- Body of a robot joint: holds the stator and joins gear, brake and carrying link. Distances run back from its front face; angles anticlockwise from behind.
- Front: gear brim Ø97, sealed by an 82 × 1 O-ring. A shield of Ø79.99 sits 2.3 deep and centres the rotor.
- Stator Ø76 from 2.5 to 16.5; winding heads 2.5 longer each end, Ø71.2. Motor plug, 10.4 wide × 3, at 145°; thermistor, 2.4 × 2, and four leads (its own two and the brake's) at 255°; all near radius 35.3.
- Rear, at 22.5: brake body with Ø67.99 pilot; four M2 on Ø72 at 20, 105, 190, 272°; 2 mm dowel at 315°.
- On Ø90, from the front: M4 link screws every 30° from 15°, 6 kN each, but M3 at 75, 195, 315°. From behind: M2 ties at 0, 90, 180, 270°. Dowel, 2 mm, at 330°.
- Carries 30 W to the link. Indoors. 1,500 a year.

The housing must centre three things on one axis and pass heat, so I turn it from aluminium tube in two chuckings, then drill and mill each side. No casting tool is needed for 1,500.

The flange is Ø97 and 10 thick. That gives the M4 screws 10 mm of thread: 6,000/(π × 4 × 10/2) = 95 MPa of shear, which 6061-T6 carries. Behind it the body drops to Ø80, with 1.95 mm of wall round the stator.

The stator's seat is Ø76.1, leaving a glue line, and ends at a shoulder at 16.5. The shield's seat is Ø79.93, for a 0.06 press fit. At the rear a 3 mm lip, bored Ø68, centres the brake body and holds its threads. It starts at 19.5, half a millimetre behind the winding heads. Two notches, 11 and 6 wide, let plug and leads through. The tie screws' heads sink into counterbores, and the O-ring groove is 0.78 deep.

The part in CadQuery (millimetres):

```python
"""Motor housing."""

from math import cos, radians, sin, tan
import cadquery as cq

OD = 97
BODY_D = 80
EDGE, LEAD, FINE = 0.3, 0.5, 0.2  # broken edge, lead-in, edge of a slim ring
ROOT_R = 0.5
SNUG = 0.01
CLEAR = {2: 2.2, 2.5: 2.7, 3: 3.4, 4: 4.2}
MOUTH = 0.3  # a hole's chamfer is so much wider than the hole
DOWEL_D = 2


def on_circle(diameter, angles):
    return [(diameter / 2 * cos(radians(a)), diameter / 2 * sin(radians(a))) for a in angles]


def evenly(count, start=0):
    return [start + k * 360 / count for k in range(count)]


FIXED_PCD = 90
REAR_PCD = 72
RING_SCREW_ANGLES = evenly(3, 75)
RING_SCREWS = on_circle(FIXED_PCD, RING_SCREW_ANGLES)
FIXED_HOLES = on_circle(FIXED_PCD, [a for a in evenly(12, 15) if a not in RING_SCREW_ANGLES])
TIE_SCREWS = on_circle(FIXED_PCD, evenly(4))
FIXED_DOWEL = on_circle(FIXED_PCD, [330])
MAGNET_SCREWS, MAGNET_DOWEL = on_circle(REAR_PCD, [20, 105, 190, 272]), on_circle(REAR_PCD, [315])  # hold and clock the brake body
O_RING_D = 83
O_GROOVE, O_GROOVE_DEPTH = (O_RING_D - 1.35, O_RING_D + 1.35), 0.78
BRIM_T = 2.5
BRIM_PILOT_D = 80
RING_AT, RING_W = 13.5, 17.5
BRIM_AT = RING_AT + RING_W
RING_DOWEL_DEPTH = 4.2
HOUSING_AT, HOUSING_FLANGE_T, HOUSING_L = BRIM_AT + BRIM_T, 10, 22.5  # the housing's z = 0 is the face on the brim
STATOR_D = 76
STACK_L = 14
STATOR_AT = 36
STATOR_SEAT_D = STATOR_D + 0.1  # a glue line thick enough for the housing's growth when hot
SHIELD_D, SHIELD_SEAT, SHIELD_TIGHT = BRIM_PILOT_D - SNUG, 2.3, 0.06  # the front shield is pressed in so deep, and the brim centres on the rest of it
STATOR_STOP_D, LIP_BORE, LIP_T = 74.4, 68, 3
STATOR_END, LIP_FROM = STATOR_AT + STACK_L - HOUSING_AT, HOUSING_L - LIP_T
TIE_BORE_D, TIE_BORE_DEPTH, LINK_MOUTH, RING_SCREW_MOUTH = 4.1, 2.5, 4.4, 4.2
PHASE_ANGLE = 145
LEAD_ANGLE = 255
LIP_NOTCHES, LIP_NOTCH_TO, NOTCH_R = [(PHASE_ANGLE, 11), (LEAD_ANGLE, 6)], 37.1, 1.7  # (angle, width)
# (diameter, z, chamfer)
HOUSING_OUT = [(OD, 0, EDGE), (OD, HOUSING_FLANGE_T, EDGE), (BODY_D, HOUSING_FLANGE_T, 0), (BODY_D, HOUSING_L, FINE)]
HOUSING_IN = [(SHIELD_D - SHIELD_TIGHT, 0, EDGE), (SHIELD_D - SHIELD_TIGHT, SHIELD_SEAT, 0), (STATOR_SEAT_D, SHIELD_SEAT, LEAD), (STATOR_SEAT_D, STATOR_END, 0),
              (STATOR_STOP_D, STATOR_END, 0), (STATOR_STOP_D, LIP_FROM, 0), (LIP_BORE, LIP_FROM, FINE), (LIP_BORE, HOUSING_L, LEAD)]


def section(outside, inside):
    """Half section of a turned piece."""
    corners = [*outside, *inside[::-1]]
    places = [cq.Vector(d / 2, z, 0) for d, z, _ in corners]
    points = []
    for k, (_, _, edge) in enumerate(corners):
        here = places[k]
        if edge:
            before, after = places[k - 1], places[(k + 1) % len(places)]
            points.append(here + (before - here).normalized() * edge)
            points.append(here + (after - here).normalized() * edge)
        else:
            points.append(here)
    return cq.Workplane("XZ").polyline([(p.x, p.y) for p in points]).close()


def dowel_hole(depth):
    """A reamed hole with a chamfered mouth, on the hole that a 118 degree drill leaves."""
    r, mouth_r, drill_r = DOWEL_D / 2, (DOWEL_D + MOUTH) / 2, (DOWEL_D - 0.1) / 2
    drilled_to = depth + 0.5
    return (
        cq.Workplane("XZ")
        .polyline([
            (0, 0), (mouth_r, 0), (r, mouth_r - r), (r, depth),
            (drill_r, depth), (drill_r, drilled_to), (0, drilled_to + drill_r / tan(radians(59))),
        ])
        .close()
        .revolve(360, (0, 0, 0), (0, 1, 0))
    )


def notch(angle, width, r0, r1, z):
    """A round-cornered notch between two radii."""
    return (
        cq.Workplane("XY")
        .box(r1 - r0, width, LIP_T, centered=(False, True, False))
        .edges("|Z")
        .fillet(NOTCH_R)
        .translate((r0, 0, z))
        .rotate((0, 0, 0), (0, 0, 1), angle)
    )


flange_rear = cq.Workplane("XY", origin=(0, 0, HOUSING_FLANGE_T))
lip_rear = cq.Workplane("XY", origin=(0, 0, HOUSING_L))

housing = section(HOUSING_OUT, HOUSING_IN).revolve(360, (0, 0, 0), (0, 1, 0))
housing = (
    housing.edges("%CIRCLE")
    .filter(lambda e: abs(e.radius() - BODY_D / 2) < 0.001 and abs(e.Center().z - HOUSING_FLANGE_T) < 0.001)
    .fillet(ROOT_R)
)
housing = housing.cut(
    cq.Workplane("XY").circle(O_GROOVE[1] / 2).circle(O_GROOVE[0] / 2).extrude(O_GROOVE_DEPTH)
)
housing = (
    housing.copyWorkplane(flange_rear)
    .pushPoints(FIXED_HOLES)
    .cskHole(4, LINK_MOUTH, 90, HOUSING_FLANGE_T)
    .copyWorkplane(flange_rear)
    .pushPoints(RING_SCREWS)
    .cskHole(3, RING_SCREW_MOUTH, 90, HOUSING_FLANGE_T)
    .copyWorkplane(flange_rear)
    .pushPoints(TIE_SCREWS)
    .cboreHole(CLEAR[2], TIE_BORE_D, TIE_BORE_DEPTH, HOUSING_FLANGE_T)
)
for x, y in FIXED_DOWEL:
    housing = housing.cut(dowel_hole(RING_DOWEL_DEPTH).translate((x, y, 0)))
housing = (
    housing.copyWorkplane(lip_rear)
    .pushPoints(MAGNET_SCREWS + MAGNET_DOWEL)
    .cskHole(2, 2 + MOUTH, 90, LIP_T)
)
for angle, width in LIP_NOTCHES:
    housing = housing.cut(notch(angle, width, LIP_BORE / 2 - 4, LIP_NOTCH_TO, LIP_FROM))

result = housing
```
